On the outside of each hip of a white toy robot, a deep round well leads to the screw that holds the leg. This part closes the well and makes the hip look finished. The screw need not be reached again.

- The hip's face leans 7° from upright, its top edge inward.
- In it is a round recess, 23.2 mm across and 1.25 mm deep, measured level.
- The well opens in the recess's floor, with its axis level and 1.5 mm above the recess's centre. It is 8.9 mm across near its mouth, narrows slightly inward, and is free for more than 15 mm.
- The surface should end flush with the hip.
- It is small enough to swallow, so no child may get it off.
- The hips are mirror images; one part should suit both.
- 200,000 a year.

The face must match the hip in colour and lean, and nothing may come loose. I mould it in the same white ABS as the shell and cement it in; with no need to reach the screw again, a permanent joint is the safest one.

It is a disc 23 mm across and 1.25 mm thick, cut to the 7° slant front and back, so it fills the recess and lies flush. Behind it a hollow spigot, about 8.8 mm across and 3 mm long, fits the well with under 0.1 mm of gap all round. That gives the cement a joint loaded in shear, where the disc alone would peel. The tube's wall is about 1 mm.

The spigot is 1.5 mm off the disc's centre, as the well is, so the slanted disc can only sit one way up. The shape is the same front to back and serves both hips. A 0.5 mm flat at the bottom of the rim leaves room for the gate's stub.

The model, in OpenSCAD:

```openscad
/* Hip cap, drawn in its place on the robot's left hip: x points outward from the robot's middle and z up.
The centre of the recess's mouth is at (57.3, 0, 142), and the well's axis is at z = 143.5. */

$fn = 96;

GATE_FLAT = 0.5;  // a rim that sits in a recess has a flat for its gate's stub
CRANK_Z = 143.5;
HIP_Z = 142;
HIP_X = 57.3;
HIP_SLANT = 7;
HIP_CAP = [23, 1.25];  // the disc's width and its thickness, measured level
HIP_WELL = 8.6;  // the screw well's width at its narrow inner end

d = HIP_CAP[0];
thick = HIP_CAP[1];
r = HIP_WELL / 2 + 0.12;

// All that lies outward of the plane so deep under the hip disc's slanted face.
module beyond_hip_face(depth) {
    x = HIP_X - depth;
    rise = d * tan(HIP_SLANT);
    rotate([90, 0, 0])
        linear_extrude(2 * d, center = true)
            polygon([
                [x + rise, HIP_Z - d],
                [HIP_X + 10, HIP_Z - d],
                [HIP_X + 10, HIP_Z + d],
                [x - rise, HIP_Z + d]
            ]);
}

module disc() {
    intersection() {
        translate([HIP_X - 5, 0, HIP_Z])
            rotate([0, 90, 0])
                cylinder(d = d, h = 10);
        beyond_hip_face(thick);
    }
}

// it is cemented into the screw's well
module collar() {
    translate([HIP_X, 0, CRANK_Z])
        rotate([0, 90, 0])
            rotate_extrude()
                polygon([
                    [r - 1.1, -0.7],
                    [r - 1.05, -4.5],
                    [r - 0.35, -4.5],
                    [r - 0.04, -4.1],
                    [r, -0.7]
                ]);
}

difference() {
    union() {
        disc();
        collar();
    }
    beyond_hip_face(0);
    // the gate's flat
    translate([HIP_X - d, -d, HIP_Z - d / 2 + GATE_FLAT - d])
        cube([2 * d, 2 * d, d]);
}
```
